- Turns a servo shaft's motion into a pull on a car's steering link; 180 degrees of travel.
- Datum: the shaft's end face, z up; mm.
- Shaft: 25-tooth servo spline, 5.9 over the teeth and 5.3 at the roots, with an M3 thread 7 deep in its end.
- Below: the servo's cover, top at z -4.1, which the arm must never rub. Above: the arm and its screws may reach z 3.4, no higher.
- Link: M3 ball stud with a lock nut beneath, at 19 or 24 from the axis.
- Load: 59 N at the 24 hole, either way, which is 1.42 N m on the spline. No play on the shaft.
- It comes off for every repair and goes back on.
- Mud and water; it should match the servo's blue, in a colour that can't flake.
- 20,000 a year.

Play is the main enemy here, so the hub is slit and an M2 screw closes it on the spline. The screw also lets it come off easily. A web 1.2 thick rests on the shaft's end under the centre screw. With a socket 3.6 deep, that holds the hub 0.5 above the cover.

It is milled from 6061-T6 and anodised blue. The spline is broached blind up to the web. Stall puts 507 N round the spline, under 30 MPa on the flanks.

The plate is 2.8 thick and sits at the top of the hub, which leaves room beneath for the lock nut. It tapers from 12 to 7 wide. A window lightens it and leaves two rails 1.7 wide. At 59 N each rail bends under about 30 N, and the stress reaches roughly 160 MPa at its ends, against a yield of about 275. The centre screw's head sinks into a recess 2.2 deep.

The model, in build123d:

```python
"""Arm. Here z = 0 is the hub's underside, 3.6 below the shaft's end face."""

import math
from build123d import *

LEAD_IN = 0.3
SCREW_D = 2
SCREW_HOLE_D = 2.2
SPLINE_TEETH = 25
SPLINE_D = 5.9
SPLINE_CHAMFER = 0.45
SPLINE_ROOT_D, SPLINE_LAND = 5.3, 0.2  # the land is a share of the pitch
CENTRE_THREAD_D = 3
CENTRE_SINK_D = 3.6
ARM_H, ARM_T, ARM_ROOT_D, ARM_TIP_D, ARM_HUB_D, ARM_CHAMFER = 7, 2.8, 12, 7, 9, 0.3
ARM_HOLES = (19, 24)  # M3, for a ball stud with a lock nut beneath
ARM_SOCKET_H, ARM_WEB_T, ARM_WEB_HOLE_D = 3.6, 1.2, 3.2
ARM_RECESS_D, ARM_RECESS_H = 7.5, ARM_H - ARM_SOCKET_H - ARM_WEB_T
ARM_CHIP_ROOM = 0.15  # beyond the broached teeth, beside the shaft's chamfer
ARM_RAIL, ARM_WINDOW_R, ARM_WINDOW_ENDS = 1.7, 1.1, (6.3, 3.2)  # the window keeps these radii from hub and inner hole
ARM_EAR_X, ARM_EAR_R, ARM_SLOPE_X, ARM_SLIT = -7.2, 2.7, -4.0, 0.8
ARM_SPLINE_PLAY = 0.04  # the clamp takes it up
CLAMP_SEAT_D, CLAMP_SEAT_H = 4.0, 2.0
ABOVE = (Align.CENTER, Align.CENTER, Align.MIN)
RIGHTWARD = (Align.MIN, Align.CENTER)


def toward(point, distance, angle):
    return point[0] + distance * math.cos(math.radians(angle)), point[1] + distance * math.sin(math.radians(angle))


def heading(a, b):
    return math.degrees(math.atan2(b[1] - a[1], b[0] - a[0]))


def corners(sketch):
    """The vertices at which the outline being built kinks."""
    found = []
    for vertex in sketch.vertices():
        at = Vector(vertex)
        ways = [edge.tangent_at(end) for edge in sketch.edges() for end in (0, 1) if (edge.position_at(end) - at).length < 1e-4]
        if abs(ways[0].dot(ways[1])) < 0.999:
            found.append(vertex)
    return found


def arm_outline():
    lean = math.degrees(math.acos((ARM_ROOT_D - ARM_TIP_D) / 2 / ARM_HOLES[1]))
    root, tip = toward((0, 0), ARM_ROOT_D / 2, lean), toward((ARM_HOLES[1], 0), ARM_TIP_D / 2, lean)
    with BuildSketch() as outline:
        with BuildLine():
            ThreePointArc(root, (-ARM_ROOT_D / 2, 0), (root[0], -root[1]))
            Line((root[0], -root[1]), (tip[0], -tip[1]))
            ThreePointArc((tip[0], -tip[1]), (ARM_HOLES[1] + ARM_TIP_D / 2, 0), tip)
            Line(tip, root)
        make_face()
    return outline.sketch


def arm_window_outline():
    with BuildSketch() as outline:
        add(arm_outline())
        offset(amount=-ARM_RAIL)
        Rectangle(ARM_HOLES[0], ARM_ROOT_D, align=RIGHTWARD, mode=Mode.INTERSECT)
        for x, radius in zip((0, ARM_HOLES[0]), ARM_WINDOW_ENDS):
            with Locations((x, 0)):
                Circle(radius, mode=Mode.SUBTRACT)
        fillet(corners(outline), ARM_WINDOW_R)
    return outline.sketch


def arm_hub_outline():
    with BuildSketch() as outline:
        Circle(ARM_HUB_D / 2)
        Rectangle(ARM_EAR_R - ARM_EAR_X, ARM_HUB_D, align=(Align.MAX, Align.CENTER))
    return outline.sketch


def arm_side_outline():
    """The arm from the side: the clamp ear is round, and slopes up to the top face."""
    centre, crest, end_x = (ARM_EAR_X, ARM_EAR_R), (ARM_SLOPE_X, ARM_H), ARM_HOLES[1] + ARM_TIP_D
    touch = toward(centre, ARM_EAR_R, heading(centre, crest) + math.degrees(math.acos(ARM_EAR_R / math.dist(centre, crest))))
    with BuildSketch() as outline:
        with BuildLine():
            Polyline((ARM_EAR_X, 0), (end_x, 0), (end_x, ARM_H), crest, touch)
            ThreePointArc(touch, (ARM_EAR_X - ARM_EAR_R, ARM_EAR_R), (ARM_EAR_X, 0))
        make_face()
    return outline.sketch


def spline_points(minor, major):
    """Straight-sided serrations."""
    pitch = 360 / SPLINE_TEETH
    flanks = ((-0.5 + SPLINE_LAND / 2, minor), (-SPLINE_LAND / 2, major), (SPLINE_LAND / 2, major), (0.5 - SPLINE_LAND / 2, minor))
    return [toward((0, 0), d / 2, (k + share) * pitch) for k in range(SPLINE_TEETH) for share, d in flanks]


def top_edges(part, z):
    return part.edges().filter_by_position(Axis.Z, z - 0.001, z + 0.001).filter_by(Plane.XY)


def lead_in(d, size=LEAD_IN, upward=False):
    """The cone that chamfers a hole's mouth at z = 0. The hole runs down from there, or else upward."""
    with BuildPart() as cone:
        Cone(d / 2 + size, d / 2, size, rotation=(0 if upward else 180, 0, 0), align=ABOVE)
    return cone.part


with BuildPart() as arm:
    with BuildSketch(Plane.XY.offset(ARM_H)):
        add(arm_outline())
        add(arm_window_outline(), mode=Mode.SUBTRACT)
    extrude(amount=-ARM_T)
    chamfer(top_edges(arm, ARM_H), ARM_CHAMFER)
    with BuildSketch():
        add(arm_hub_outline())
    extrude(amount=ARM_H)
    with BuildSketch(Plane.XZ):
        add(arm_side_outline())
    extrude(amount=ARM_ROOT_D, both=True, mode=Mode.INTERSECT)
    with Locations((0, 0, ARM_H)):
        CounterBoreHole(ARM_WEB_HOLE_D / 2, ARM_RECESS_D / 2, ARM_RECESS_H)
        add(lead_in(ARM_RECESS_D, ARM_CHAMFER), mode=Mode.SUBTRACT)
    Cylinder(SPLINE_ROOT_D / 2, ARM_SOCKET_H, align=ABOVE, mode=Mode.SUBTRACT)
    with BuildSketch():  # 25T servo spline, blind
        Polygon(*spline_points(SPLINE_ROOT_D + ARM_SPLINE_PLAY, SPLINE_D + ARM_SPLINE_PLAY), align=None)
    extrude(amount=ARM_SOCKET_H - ARM_CHIP_ROOM, mode=Mode.SUBTRACT)
    add(lead_in(SPLINE_ROOT_D, SPLINE_CHAMFER, upward=True), mode=Mode.SUBTRACT)
    with Locations(*[(x, 0, ARM_H) for x in ARM_HOLES]):
        CounterSinkHole(CENTRE_THREAD_D / 2, CENTRE_SINK_D / 2, ARM_H, 90)
    with Locations(Plane.XZ.offset(ARM_HUB_D / 2)):  # clamp screw: clear in the near jaw, tapped in the far one
        with Locations((ARM_EAR_X, ARM_EAR_R)):
            CounterBoreHole(SCREW_HOLE_D / 2, CLAMP_SEAT_D / 2, CLAMP_SEAT_H, ARM_HUB_D / 2)
            Hole(SCREW_D / 2, ARM_HUB_D)
    Box(ARM_ROOT_D, ARM_SLIT, ARM_H, align=(Align.MAX, Align.CENTER, Align.MIN), mode=Mode.SUBTRACT)

result = arm.part
```
